This insert cushions one side of a small flight camera and lets it tilt by hand through 60°. It sits in a 2 mm side plate, in an oval hole of 17.6 x 12.4 mm with a key of 1.1 mm radius at the middle of each long side. The two side plates have 23 mm between their inner faces, and cameras are 19 to 20 mm wide. On each side a camera has either two M2 screws 6 mm apart, which straddle the tilt axis 3 mm ahead of the oval's centre, or a single one. The screws are tightened from outside and must not pull the insert through. Expect rain, dust and motor vibration; the year's demand is 3,000.

Cushioning and friction both call for rubber. I use silicone of 70 Shore A, pressed in a two-plate mould.

The inner flange is 2.1 mm thick, which leaves 18.8 mm between a pair, so a 19 mm camera still touches both. A 20 mm camera would squeeze a full flat flange too hard to tilt. The face therefore slopes back 1 mm over its outer 4 mm and leaves a land of 12.6 x 7.4 mm, which can give into the hole behind it.

The plug is 0.2 mm oversize all round, to grip the plate. Outside, a lip 0.6 mm thick overlaps the hole by 0.6 mm and keeps the screws from drawing the insert inward.

Two curved slots of 3 mm radius and 60° sweep guide the paired screws, and a short straight slot takes a single screw. All are 1.8 mm wide, so they pinch an M2 thread.

The model, in OpenSCAD:

```openscad
// Soft mount. A grommet: the flange lies below z = 0, the plug and its lip above; x points aft.

$fn = 96;
eps = 0.01;

PLATE_T = 2;
CORNER_R = 1.1;  // least inside radius of a window
M2 = 2;
GRIP = 0.2;  // by which a soft piece is tight on its seat
CAGE_W = 23;
CAMERA_W = 19;  // FPV cameras of 19 to 20 mm, with M2 side screws: the narrowest still presses both flanges onto the cheeks
FLANGE_T = (CAGE_W - CAMERA_W + GRIP) / 2;
FLANGE_RIM = 1.5;
FLANGE_SLOPE = [4, 1];  // width and depth: the camera bears only on the middle, which gives into the window, so that the widest still tilts by hand
LIP_T = 0.6;  // outside the cheek, so that the screws cannot draw the plug in
LIP_RIM = 0.6;
LIP_LEAD = 0.4;
OVAL = [17.6, 12.4];
KEY_R = 1.1;
PIVOT_AHEAD = 3;  // tilt axis from the oval's middle; the single-screw slot lies as far behind
CAMERA_SCREW_R = 3;
TILT_SWEEP = 60;
PIVOT_SLOT_L = 4.5;

width = M2 - GRIP;  // the slots pinch the screws

// Points from angle a to angle b; skip leaves out points at both ends.
function arc(c, r, a, b, skip = 0) =
    let (n = max(2, round(abs(b - a) * $fn / 360)))
    [for (i = [skip : n - skip])
        let (t = a + (b - a) * i / n)
        c + r * [cos(t), sin(t)]];

// The soft mount's seat, with a key in each long side.
function oval_points(grow = 0, inset = 0) =
    let (
        half_w = OVAL[1] / 2 + grow,
        end_x = (OVAL[0] - OVAL[1]) / 2,
        reach = KEY_R + CORNER_R,
        t = asin(CORNER_R / reach),
        corner = [reach * cos(t), half_w - CORNER_R],
        half = concat(
            arc([end_x, 0], half_w - inset, -90, 90),
            arc(corner, CORNER_R - inset, 90, 180 - t),
            arc([0, half_w], KEY_R + inset, -t, t - 180, skip = 1),
            arc([-corner[0], corner[1]], CORNER_R - inset, t, 90)
        )
    )
    concat(half, [for (p = half) -p]);

module oval(grow = 0) {
    polygon(oval_points(grow));
}

module flange() {
    land_r = OVAL[1] / 2 + FLANGE_RIM - FLANGE_SLOPE[0];
    slope = FLANGE_SLOPE[0] / FLANGE_SLOPE[1];
    intersection() {
        hull()
            for (side = [-1, 1])
                translate([side * (OVAL[0] - OVAL[1]) / 2, 0, -FLANGE_T])
                    cylinder(h = FLANGE_T, r1 = land_r, r2 = land_r + FLANGE_T * slope);
        translate([0, 0, -FLANGE_T - eps])
            linear_extrude(FLANGE_T + 2 * eps)
                oval(FLANGE_RIM);  // the keys' notches
    }
}

module lip() {
    // height and inset of each outline
    layers = [
        [PLATE_T, 0],
        [PLATE_T + LIP_T - LIP_LEAD, 0],
        [PLATE_T + LIP_T, LIP_LEAD]
    ];
    n = len(oval_points(LIP_RIM));
    polyhedron(
        points = [for (l = layers) for (p = oval_points(LIP_RIM, l[1])) [p[0], p[1], l[0]]],
        faces = concat(
            [[for (i = [0 : n - 1]) i]],
            [[for (i = [n - 1 : -1 : 0]) 2 * n + i]],
            [for (k = [0, n]) for (i = [0 : n - 1])
                let (j = (i + 1) % n)
                each [[k + i, k + i + n, k + j + n], [k + i, k + j + n, k + j]]]
        )
    );
}

module tilt_slot() {
    a = 90 - TILT_SWEEP / 2;
    b = 90 + TILT_SWEEP / 2;
    r = width / 2;
    polygon(concat(
        arc([0, 0], CAMERA_SCREW_R + r, a, b),
        arc(CAMERA_SCREW_R * [cos(b), sin(b)], r, b, b + 180, skip = 1),
        arc([0, 0], CAMERA_SCREW_R - r, b, a),
        arc(CAMERA_SCREW_R * [cos(a), sin(a)], r, a + 180, a + 360, skip = 1)
    ));
}

module pivot_slot() {
    hull()
        for (side = [-1, 1])
            translate([side * (PIVOT_SLOT_L - width) / 2, 0])
                circle(d = width);
}

difference() {
    union() {
        flange();
        translate([0, 0, -eps])
            linear_extrude(PLATE_T + 2 * eps)
                oval(GRIP);  // tight on each side
        lip();
    }
    translate([0, 0, -FLANGE_T - PLATE_T])
        linear_extrude(2 * (FLANGE_T + PLATE_T)) {
            translate([-PIVOT_AHEAD, 0])
                for (turn = [0, 180])
                    rotate(turn)
                        tilt_slot();
            translate([PIVOT_AHEAD, 0])
                pivot_slot();
        }
}
```
